The upper knuckle joins a derailleur's main pivot to the two links that carry the chain cage sideways.

Datum: pivot axis at x = y = 0; x along the body, y up, z outward from the mounting plate.

- Pivot bush: 12 mm shoulder at z = 29.4, 10 mm neck outward from there, to be riveted. A spring coil 16.6 mm across surrounds it; its 2 mm square hook points outward at radius 7.9, 30°.
- Two 4 mm link pins, parallel to y, at (x, z) = (19, 23.5) and (15, 8.5), each with a 3.2 mm riveted lower end. Links 18 mm wide turn between.
- A fixed plate reaches z = 2. Its stop tab fills x 2.8 to 4.8, y -8.6 to -13.2, up to z = 5.1, and must end the body's 70° anticlockwise swing both ways.
- A limit screw at y = -13 arrives at (x, z) = (24.3, 7.1), tilted 46° from z, with 245 N.
- A plastic cap snaps onto the outer end.

500,000 a year, outdoors.

Everything here hangs on two parallel walls and a floor, so the part is a drawn shell, open toward the links. The walls are 18.4 mm apart inside, which gives the links 0.2 mm each side. The floor's outer edge is rounded by 3 mm for the draw, and all holes are pierced afterwards.

The lower wall runs on into an arm, stepped down 3 mm to the limit screw's height, with its edge square to the screw's tip. There 245 N bends the step with 245 × 3 = 0.74 N m, roughly 160 MPa over its 11 mm. That is too much for soft drawing steel, so I use 1.6 mm S355, chromed.

Pin holes are 4.1 mm in the upper wall and 3.3 mm in the lower, so each pin's shoulder lands on the lower wall and riveting can't squeeze the links. The rim stands at z = 2.5, clear of the fixed plate. A notch in it takes the tab, with 0.8 mm above, and its ends are the swing's stops. Windows and two small holes take the cap's barbs and pegs.

CAD program (OpenSCAD, mm):

```openscad
// Upper knuckle.

$fn = 96;
eps = 0.01;

BUSH_NECK = 10;
HOOK_R = 3;
ANCHOR_D = 2.7;  // hole for the spring's hook
FLOOR_ANCHOR = 30;  // and its angle in the floor
UPPER_COIL = [7.3, 7, 180];
STOP_T = 2;
NOSE_X = 2.8;
NOSE_TAB = [4.6, 3.1];  // the tab's width and height; it runs in a notch of the knuckle
PIVOT_SWING = 70;
SWING = 46;
OUTER_PIN = [19, 23.5];  // x and z
PIN_SLANT = 4;
PIN_SPACING = 15;
INNER_PIN = OUTER_PIN - [PIN_SLANT, PIN_SPACING];
FIXED_HOLE = 4.1;
STEP_HOLE = 3.3;
KNUCKLE_R = 10.8;
KNUCKLE_T = 1.6;
KNUCKLE_EDGE = 3;
FLOOR_END = 10.5;
EAR_R = 4.5;
FLOOR = 31;
UPPER_RIM = STOP_T + 0.5;
UPPER_JOGGLE = 21.2;
JOGGLE_RUN = 2.6;
LIMIT_X = [15.5, 28.5];
LIMIT_Y = -13;
LIMIT_TIP = -7.5;
LEG_X = 11.7;
LEG_W = 2.2;
LEG_L = 6;
SNAP_PLAY = 0.15;
PEG = [-5.2, 5.2];
PEG_HOLE = 1.6;

function polar(radius, angle) = radius * [cos(angle), sin(angle)];

// The point that lies along and across a direction from origin.
function step(origin, angle, along, across = 0) =
    origin + polar(along, angle) + polar(across, angle + 90);

function unit(v) = v / norm(v);
function xy(p) = [p[0], p[1]];

// The points of an arc of radius r that rounds corner b between a and c.
function arc(a, b, c, r) =
    let (
        u = unit(a - b),
        v = unit(c - b),
        half = acos(u * v) / 2,
        centre = b + unit(u + v) * r / sin(half),
        first = b + u * r / tan(half) - centre,
        from = atan2(first[1], first[0]),
        sweep = (180 - 2 * half) * sign(cross(v, u)),
        n = ceil($fn * abs(sweep) / 360)
    )
    [for (i = [0:n]) centre + polar(r, from + sweep * i / n)];

// A polygon whose corners are rounded where they give a radius.
module outline(corners) {
    n = len(corners);
    polygon([
        for (i = [0:n - 1])
            let (c = corners[i])
            each len(c) == 3
                ? arc(xy(corners[(i + n - 1) % n]), xy(c), xy(corners[(i + 1) % n]), c[2])
                : [c]
    ]);
}

// The drawn shell's outside, or its inside at an inset of one thickness.
module knuckle_form(inset) {
    r = KNUCKLE_R - inset;
    bottom = -10 - inset;
    top = FLOOR - inset;
    hull()
        for (x = [0, 60])
            translate([x, 0, 0])
                rotate_extrude()
                    outline([[0, bottom], [r, bottom], [r, top, KNUCKLE_EDGE - inset], [0, top]]);
}

// The lower wall's step down to the limit screw, in plan.
module joggle(start) {
    half = KNUCKLE_T / 2;
    wall = half - KNUCKLE_R;
    end = start + JOGGLE_RUN;
    miter = half * tan(atan2(wall - LIMIT_Y, JOGGLE_RUN) / 2);
    inner = half;
    outer = half + KNUCKLE_T;
    outline([
        [FLOOR_END, wall + half],
        [start + miter, wall + half, outer],
        [end + miter, LIMIT_Y + half, inner],
        [40, LIMIT_Y + half],
        [40, LIMIT_Y - half],
        [end - miter, LIMIT_Y - half, outer],
        [start - miter, wall - half, inner],
        [FLOOR_END, wall - half],
    ]);
}

module knuckle_side() {
    ear_top = OUTER_PIN[1] + EAR_R;
    rotate([90, 0, 0])
        linear_extrude(height = 40, center = true) {
            polygon([
                [-12, UPPER_RIM],
                [INNER_PIN[0] - 7, UPPER_RIM],
                step(INNER_PIN, -80, EAR_R - 0.1),
                OUTER_PIN,
                [OUTER_PIN[0], ear_top],
                [FLOOR_END + 1, ear_top],
                [FLOOR_END, ear_top + 1],
                [FLOOR_END, FLOOR + 1],
                [-12, FLOOR + 1],
            ]);
            // Ears
            hull()
                for (pin = [OUTER_PIN, INNER_PIN])
                    translate(pin)
                        circle(r = EAR_R);
        }
}

module barb_window() {
    // Takes the cap's barb
    height = 2.5;
    corner = 0.3;
    rotate([90, 0, 0])
        translate([LEG_X, FLOOR - LEG_L + SNAP_PLAY - height / 2, 0])
            linear_extrude(height = 40, center = true)
                offset(r = corner)
                    square([LEG_W + 2 * SNAP_PLAY - 2 * corner, height - 2 * corner], center = true);
}

module upper_arm() {
    // Its edge lies square to the limit screw when the links have swung 46°
    tip = step(OUTER_PIN, -SWING, LIMIT_X[0], LIMIT_TIP - 0.1);
    outline([
        step(tip, -SWING, -9),
        [each step(tip, -SWING, 5), 1],
        [each step(tip, -SWING, 5, -8), 2],
        step(INNER_PIN, -110, EAR_R - 0.1),
    ]);
}

module stop_arm() {
    intersection() {
        linear_extrude(height = 2 * FLOOR, center = true)
            joggle(UPPER_JOGGLE);
        rotate([90, 0, 0])
            linear_extrude(height = 20)
                upper_arm();
    }
}

module pin_holes() {
    rotate([90, 0, 0])
        for (pin = [OUTER_PIN, INNER_PIN])
            translate([pin[0], pin[1], -20]) {
                cylinder(d = STEP_HOLE, h = 40);
                cylinder(d = FIXED_HOLE, h = 20);
            }
}

module floor_hole(at, d) {
    translate([at[0], at[1], FLOOR - KNUCKLE_T - eps])
        cylinder(d = d, h = KNUCKLE_T + 2 * eps);
}

module peg_holes() {
    difference() {
        for (side = [-1, 1])
            floor_hole([PEG[0], side * PEG[1]], PEG_HOLE);
        // The holes stop level with the floor's inside where they meet its rounded edge
        translate([0, 0, FLOOR - KNUCKLE_T - 1])
            linear_extrude(height = 1)
                difference() {
                    circle(r = KNUCKLE_R);
                    circle(r = KNUCKLE_R - KNUCKLE_EDGE + eps);
                }
    }
}

// A shell that opens toward +X, with two pairs of ears and the arm that a limit screw meets.
module knuckle() {
    difference() {
        union() {
            intersection() {
                difference() {
                    knuckle_form(0);
                    knuckle_form(KNUCKLE_T);
                }
                knuckle_side();
            }
            stop_arm();
        }
        pin_holes();
        barb_window();
        floor_hole([0, 0], BUSH_NECK + 0.1);
        floor_hole(polar(norm([UPPER_COIL[0], HOOK_R]), FLOOR_ANCHOR), ANCHOR_D);
        peg_holes();
    }
}

module pivot_notch() {
    // Its ends meet the stop plate's tab at both ends of the body's swing
    wall = KNUCKLE_R - KNUCKLE_T / 2;
    end = polar(wall, -acos(NOSE_X / wall) - PIVOT_SWING);
    rear = NOSE_X + STOP_T;
    top = STOP_T + NOSE_TAB[1] + 0.8;

    // From below
    rotate([90, 0, 0])
        linear_extrude(height = 20)
            outline([[end[0], 0], [rear, 0], [rear, top, 0.6], [end[0], top]]);

    // From behind
    translate([-20, -15, 0])
        cube([20, end[1] + 15, top]);
}

difference() {
    knuckle();
    pivot_notch();
}
```
